This shaft carries a face gear at its front end and a crank disc at its rear, and turns at about 50 rpm in two plastic walls. All positions are from its front end.

- Gear: hub from 0 to 6.2, bore 1.97, pressed on from the front.
- Front wall: its front face is at 6.9. The gear's mesh pushes the gear toward it with about 2 N, but the gear's rear face carries a moulding mark and must not rub there.
- Bearings: 2.16 mm slots in both walls. The rear wall's middle is at 21.9.
- Crank disc: bore 1.97, pressed on from 22.75 to the blind end of its bore at 29.3.
- Worst load, in a jam: 36 mN m, and about 10 N across the shaft at 33.3, on the crank's pin at the end of its stroke, where it has no lever left and only friction holds it back.
- Needed: 60,000 a year.

The overhung pin load decides the strength: 10 N x 11.4 mm = 114 N mm at the rear wall. On a 2 mm shaft that is 114 / 0.785 = 145 MPa, which soft steel wire still carries, as it yields at 180 or more. So the shaft stays at 2 mm throughout, 29.3 long, with 0.16 play in its slots and a press of 0.03 in both hubs.

The one feature is a flange, 3 mm across and 0.6 thick, from 6.2 to 6.8. It does two jobs: the gear is pressed home against it, and it runs on the wall in the gear's place, which keeps the moulding mark clear.

That shape suits cold heading: the wire is cut to length and the flange upset, with no chips and no loose ring to fit. The seats under gear and crank are knurled, so that torque doesn't rest on the plastic's grip alone. Both ends have a 0.2 mm lead-in for pressing.

The part in FreeCAD (millimetres):

```python
"""Cam shaft."""

import FreeCAD as App
import Part
from FreeCAD import Vector

AXLE_D = 2
POINT = 0.2
CAM_FLANGE_D = 3
SHAFT_FLANGE = 0.6
CROWN_Y = (118.3, 119.5, 121, 124.5)
CAM_SHAFT_END = 147.6
CAM_SHAFT = (CROWN_Y[0], [(AXLE_D, CROWN_Y[-1]), (CAM_FLANGE_D, CROWN_Y[-1] + SHAFT_FLANGE), (AXLE_D, CAM_SHAFT_END)])


def shaft_outline(start, steps):
    """The half section (r, z) of a shaft, with pointed ends and broken shoulders."""
    radii, ends = [0, *(d / 2 for d, _ in steps), 0], [0, *(end - start for _, end in steps)]
    points = []
    for r0, r1, z in zip(radii, radii[1:], ends):
        edge = POINT / 2 if r0 and r1 else POINT
        points += [(r0, z), (r1 - edge, z), (r1, z + edge)] if r1 > r0 else [(r0, z - edge), (r0 - edge, z), (r1, z)]
    return points


def shaft(start, steps):
    """Drawn plain; it is knurled where something is pressed on."""
    points = [Vector(r, 0, z) for r, z in shaft_outline(start, steps)]
    profile = Part.Face(Part.makePolygon(points + points[:1]))
    return profile.revolve(Vector(0, 0, 0), Vector(0, 0, 1), 360)


result = shaft(*CAM_SHAFT)
Part.show(result)
```
